The body of a robot's left hand has to hold five small drives and carry 3 kg; 30 a year.

The datum is the wrist's centre; the fingers point along −z and the palm faces −x.
- Wrist: a flat face at z = −54, with four small screws on a 30 mm circle and a cable through its middle.
- Finger drives: four, each 16 × 10 × 46 mm, with shafts at y = ±10 and ±30, z = −156. They lie from x = −6 to 10 and reach up to z = −116. Each has a groove 1.5 mm deep across its back, 20 to 23 mm above the shaft.
- Beside each finger drive, a 3 mm aluminium plate must be held firmly: it anchors the finger's link.
- Thumb drive: the same size, lying crosswise, with its upright shaft at x = −8, y = −24, z = −84.
- A separate pad closes the front below z = −100, at x = −6.
- An 8 mm service socket sits in the back at z = −66.

Drives must be replaceable.

Five pockets, hooked slots and cable ways in one small body would be slow to mill, so it is sintered in nylon and painted.

The finger drives lie in open pockets with 0.1 mm of play at the sides. Sintering can stray by 0.2 to 0.3 mm, and paint would take up more, so the pockets and slots are masked for painting and filed wherever a drive or plate won't go in. A rib in each pocket fits the drive's groove and takes the pull along the finger. Behind each drive I leave 0.3 mm, so the pad always closes on the palm and not on a drive. With two screws out, the pad comes off and uncovers the drives.

The aluminium plates hook into slots beside the pockets, so their pull goes into nylon by form. They are also glued, and that glue must be parted before a finger lifts out with its drive. The thumb's drive is glued into a crosswise pocket of its own, so it is harder to replace than I'd like. A 10 mm way brings the cable from the wrist to a channel behind the pad.

With the hand level, 3 kg at z = −125 is 71 mm from the wrist's face: 2.1 N m, or about 29 N on the most loaded screw. Holes 9 mm deep give tapping screws enough thread for that.

The model, in FreeCAD:

```python
"""Left palm. The back and heel of the hand, with pockets for five drives and slots for the links' anchors. The pad holds the four finger drives and the anchors down on their keys; the thumb's drive is glued."""

import FreeCAD as App
import Part
from FreeCAD import Vector
import math

RIGHT, LEFT = -1, 1
SEAM = 0.3


class TAPPER:  # round a 2.2 self-tapping screw
    pilot = 1.7


class WRIST:
    sole = -54


PALM_ROWS = [(-147, -11, 13, -44, 44, 6, 0), (-120, -12, 16, -44, 44, 5.5, 0), (-92, -15, 18, -39, 39, 3.6, 0), (-72, -19, 20, -26, 26, 2.4, 0), (WRIST.sole, -22, 22, -22, 22, 2, 0)]  # rows of (z, x0, x1, y0, y1, n, mid)
KNUCKLES, KNUCKLE_Z, PALM_SPLIT, PALM_SEAM, PAD_TOP, PAD_SCREWS = (-30, -10, 10, 30), -156, -6, -138, -100, ((-20, -108), (20, -108))


class FINGER_DRIVE:  # the worm lies behind its wheel
    half, back, side, length = 6, 10, 5, 40
    groove, groove_depth = (20, 23), 1.5


class HAND_SOCKET:
    x, z, d = 17, -66, 8


class ANCHOR:  # a metal plate for each finger's link, from the knuckle
    near, thick, back = 9.2, 3.04, 4
    hook, top, play = (8, 24), 30, 0.1


class THUMB:
    at = (-8, -24, -84)


X, Y, Z = Vector(1, 0, 0), Vector(0, 1, 0), Vector(0, 0, 1)


def polar(r, angles, centre=(0, 0)):
    return [(centre[0] + r * math.cos(math.radians(a)), centre[1] + r * math.sin(math.radians(a))) for a in angles]


def block(x, y, z):
    """A box between the bounds x, y and z."""
    return Part.makeBox(x[1] - x[0], y[1] - y[0], z[1] - z[0], Vector(x[0], y[0], z[0]))


def rod(d, length, start, direction):
    return Part.makeCylinder(d / 2, length, Vector(*start), direction)


def spline(points, start, end):
    """A smooth cubic through points at even parameters, with the tangents start and end."""
    n = len(points) - 1
    poles = [points[0], points[0] + start * (1 / 3), *points[1:-1], points[-1] - end * (1 / 3), points[-1]]
    for _ in range(40):  # settles to the poles whose curve meets every point
        for k in range(1, n):
            before, after = 1 / 4 if k == 1 else 1 / 6, 1 / 4 if k == n - 1 else 1 / 6
            poles[k + 1] = (points[k] - poles[k] * before - poles[k + 2] * after) * (1 / (1 - before - after))
    curve = Part.BSplineCurve()
    curve.buildFromPolesMultsKnots(poles, [4] + [1] * (n - 1) + [4], [float(k) for k in range(n + 1)], False, 3)
    return curve.toShape()


def section(z, x0, x1, y0, y1, n, mid):
    """The outline across Z at z, widest at mid. n: 2 an ellipse, 3 full, 6 nearly square."""
    x, half, edges = (x0 + x1) / 2, (x1 - x0) / 2, []
    for high in (y1 - mid, y0 - mid):
        turns = [k * math.pi / 400 for k in range(401)]
        rise = [abs(math.sin(t)) ** (2 / n) if 0 < k < 400 else 0 for k, t in enumerate(turns)]
        fine = [Vector(x + half * math.copysign(abs(math.cos(t)) ** (2 / n), math.cos(t)), mid + high * r, z) for t, r in zip(turns, rise)]
        run = [0]
        for a, b in zip(fine, fine[1:]):
            run.append(run[-1] + (b - a).Length)
        points = [fine[0]]
        for k in range(1, 12):
            s = run[-1] * k / 12
            i = next(i for i in range(400) if run[i + 1] > s)
            points.append(fine[i] + (fine[i + 1] - fine[i]) * ((s - run[i]) / (run[i + 1] - run[i])))
        points.append(fine[-1])
        way = Vector(0, math.copysign(run[-1] / 12, high), 0)
        edges.append(spline(points, way, way * -1))
    return Part.Wire(edges)


def evened(rows, count):
    """Rows at even steps, on curves that pass through the given ones and never overshoot them."""
    steps = [math.hypot(b[0] - a[0], max(abs(v - u) for u, v in zip(a[1:5], b[1:5]))) for a, b in zip(rows, rows[1:])]
    rates = [[(v - u) / h for u, v in zip(a, b)] for a, b, h in zip(rows, rows[1:], steps)]
    slopes = [rates[0], *([2 * p * q / (p + q) if p * q > 0 else 0 for p, q in zip(a, b)] for a, b in zip(rates, rates[1:])), rates[-1]]
    out = []
    for i in range(count):
        s, k = i * sum(steps) / (count - 1), 0
        while k < len(steps) - 1 and s > steps[k]:
            s, k = s - steps[k], k + 1
        t, h = s / steps[k], steps[k]
        out.append([(1 + 2 * t) * (1 - t) ** 2 * a + t * (1 - t) ** 2 * h * p + t * t * (3 - 2 * t) * b + t * t * (t - 1) * h * q
                    for a, b, p, q in zip(rows[k], rows[k + 1], slopes[k], slopes[k + 1])])
    return out


def skin(rows, wall=0):
    """A smooth body through rows. With a wall: the room inside it, open at each end."""
    rows = [(r[0], r[1] + wall, r[2] - wall, r[3] + wall, r[4] - wall, *r[5:]) for r in rows]
    return Part.makeLoft([section(*r) for r in evened(rows, 2 * len(rows))], True, False, False, 8)


PALM_SCREWS = polar(15, (45, 135, 225, 315))  # the hand flange: four screws on a circle of 30
HAND_SOCKET_SEAT = (HAND_SOCKET.x, 0, HAND_SOCKET.z)
THUMB_DRIVE = App.Placement(Vector(*THUMB.at), App.Rotation(X, -90))


def drive_pocket(place, d=FINGER_DRIVE, keyed=False):
    """keyed: with a rib for the drive's groove, and with room behind the drive, so that the pad closes on the palm."""
    play = 0.1
    floor = d.back + (0.3 if keyed else play)
    room = block((-d.half - play, floor), (-d.side - play, d.side + play), (d.half, d.length + play))
    if keyed:
        room = room.cut(block((floor - d.groove_depth, floor), (-d.back, d.back), (d.groove[0] + play, d.groove[1] - play)))
    return room.transformed(place.toMatrix())


side = LEFT

a, (x, y, z) = ANCHOR, THUMB.at
palm = skin(PALM_ROWS)
cuts = [
    block((-30, 30), (-50, 50), (PALM_SEAM - SEAM, PALM_SEAM + SEAM)).cut(skin(PALM_ROWS, 0.4)),  # the seam above the knuckles
    block((-30, PALM_SPLIT), (-50, 50), (-160, PAD_TOP)),
]
for knuckle in KNUCKLES:
    slot, top = (knuckle + side * (a.near - a.play), knuckle + side * (a.near + a.thick + a.play)), KNUCKLE_Z + a.top + a.play
    cuts += [
        block((PALM_SPLIT, a.back + a.play), slot, (KNUCKLE_Z, top)),
        block((a.back, a.hook[0] + a.play), slot, (KNUCKLE_Z + a.hook[1] - a.play, top)),
        drive_pocket(App.Placement(Vector(0, knuckle, KNUCKLE_Z), App.Rotation()), keyed=True),
    ]
cuts += [
    block((-30, 7), (-50, y + 11), (z - 10, z + 10)),
    drive_pocket(THUMB_DRIVE),
    block((PALM_SPLIT, 4), (-36, 36), (KNUCKLE_Z + FINGER_DRIVE.length - 1, -112)),  # wiring
    rod(10, 60, (3, 0, WRIST.sole), Z * -1),
    rod(3, 13, (4.5, y + 11, z), Y),
    rod(13, 150, HAND_SOCKET_SEAT, X),  # the way for a screw and its driver, outward from the seat of its head
    rod(HAND_SOCKET.d, HAND_SOCKET.x - 3, HAND_SOCKET_SEAT, X * -1),
]
cuts += [rod(TAPPER.pilot, 9, (*spot, WRIST.sole), Z * -1) for spot in PALM_SCREWS]
cuts += [rod(TAPPER.pilot, 9, (PALM_SPLIT, *spot), X) for spot in PAD_SCREWS]
for tool in cuts:
    palm = palm.cut(tool)

result = palm.removeSplitter()
Part.show(result)
```
